Three batteries slide side by side into a robot from the rear, and this part keeps them down. Heights are from the tray they stand on, sideways positions from the middle battery's centre.

The cases are 65 mm wide at 68 mm pitch and up to 95 mm high. Each has two terminals on top, 6.35 wide and up to 6 high, 22.5 mm either side of its centre, which must pass underneath. Two 1.6 mm dividers at 34 mm to each side end in tabs 16 mm long and up to 104 mm high, which need holding. The part fits between two sheet ears 202.8 mm apart, each with two 3.4 mm holes, 14 mm apart and 109 mm up. The deck's underside is 130.4 mm up. If the robot is turned over in transport, each battery presses with 24 N. Fifty a year.

Notches, slots and posts in one piece, fifty times a year, suit printing in PA12. It also insulates, which matters above live terminals.

The beam is 26 mm deep and 18 high. Its underside lies 96 mm up, 1 mm over the tallest case. Six notches, 12 wide and 8 deep, raise the roof to 104 mm; the tallest terminal reaches 101. The rear lower edge slopes 3 mm over 8, to lead the cases in.

Two slots, 2 mm wide and 8 deep, hold the dividers' tabs. Each end has two 2.3 mm pilot holes for tapping screws through the ears.

Turned over, the beam sees about 1,750 N mm at the inner notches. There 26 x 10 mm remains, so the stress is 1,750/433 = 4 MPa. Two 16 mm posts end 0.5 mm under the deck, which stops the beam if it bows further.

The model, in build123d:

```python
"""Battery bridge.

Its origin is in the middle of its underside, 96 mm above the tray, and y points to the robot's rear. DECK_Z, TRAY_Z and the heights worked out from them are from the floor under the robot.
"""

import math
from build123d import *

SHEET = 1.6
DECK_Z = 274
TRAY_Z = 142
TRAY_X = 103
TRAY_TOP = TRAY_Z + SHEET
BATTERY = (65, 151, 94)
BATTERY_PITCH = 68
BATTERY_XS, BATTERY_TOP = [k * BATTERY_PITCH for k in (-1, 0, 1)], TRAY_TOP + BATTERY[2]
TERMINAL_X = 22.5
DIVIDER_XS = (-BATTERY_PITCH / 2, BATTERY_PITCH / 2)
DIVIDER_TAB = 16
TAB_PLAY = 0.2
BRIDGE_GAP = 2  # over a 12 V 7.2 Ah case, whose height varies by 1 each way
BRIDGE_Y, BRIDGE_W, BRIDGE_H, BRIDGE_Z, BRIDGE_NOTCH, BRIDGE_POST = 112, 26, 18, BATTERY_TOP + BRIDGE_GAP, (12, 8), 16
BRIDGE_SCREWS = [(BRIDGE_Y + dy, BRIDGE_Z + 13) for dy in (-7, 7)]
TAPPING_PILOT = 2.3
X = Vector(1, 0, 0)
Z = Vector(0, 0, 1)
CUT = Mode.SUBTRACT


def frame(at, z=Z, x=None):
    return Plane(origin=at, x_dir=x, z_dir=z).location


def boss(points, way, d, length, mode=Mode.ADD):
    with Locations(*[frame(p, way) for p in points]):
        Cylinder(d / 2, length, align=(Align.CENTER, Align.CENTER, Align.MIN), mode=mode)


def drill(points, way, d, depth):
    boss(points, way, d, depth, CUT)


def outline(points):
    """A face within the corners (u, v); a third number rounds that corner."""
    path = []
    for before, corner, after in zip(points[-1:] + points[:-1], points, points[1:] + points[:1]):
        p = Vector(*corner[:2])
        a, b = (Vector(*before[:2]) - p).normalized(), (Vector(*after[:2]) - p).normalized()
        half, r = math.radians(a.get_angle(b)) / 2, corner[2] if len(corner) > 2 else 0
        path.append([p + a * (r / math.tan(half)), p + (a + b).normalized() * (r / math.sin(half) - r), p + b * (r / math.tan(half))] if r else [p])
    edges = []
    for here, onward in zip(path, path[1:] + path[:1]):
        edges += [Edge.make_three_point_arc(*here)] if len(here) > 1 else []
        edges += [Edge.make_line(here[-1], onward[0])] if (here[-1] - onward[0]).length > 1e-6 else []
    return Face(Wire(edges))


def prism(points, plane, start, end, mode=Mode.ADD):
    extrude(plane.offset(start) * outline(points), end - start, dir=plane.z_dir, mode=mode)


def rounded(w, h, r, x=0, y=0):
    return [(x + i * w / 2, y + j * h / 2, r) for i, j in ((-1, -1), (1, -1), (1, 1), (-1, 1))]


CONTACT_XS = [x + s * TERMINAL_X for x in BATTERY_XS for s in (1, -1)]  # plus, minus of each battery

half, inside, (notch, deep) = BRIDGE_W / 2, TRAY_X - SHEET, BRIDGE_NOTCH
with BuildPart() as bridge:
    prism([(-half, 0), (half - 8, 0), (half, 3), (half, BRIDGE_H), (-half, BRIDGE_H)], Plane.YZ, -inside, inside)
    for x in BATTERY_XS[::2]:
        prism(rounded(BRIDGE_POST, BRIDGE_POST, 3, x), Plane.XY, BRIDGE_H, DECK_Z - BRIDGE_Z - 0.5)
    for x in CONTACT_XS:
        prism(rounded(notch, 2 * deep, 2, x), Plane.XZ, -half, half, CUT)
    for x in DIVIDER_XS:
        prism(rounded(SHEET + 2 * TAB_PLAY, DIVIDER_TAB + 2 * TAB_PLAY, 0, x), Plane.XY, 0, deep, CUT)
    for s in (1, -1):
        drill([(s * inside, y - BRIDGE_Y, z - BRIDGE_Z) for y, z in BRIDGE_SCREWS], -s * X, TAPPING_PILOT, 10)

result = bridge.part
```
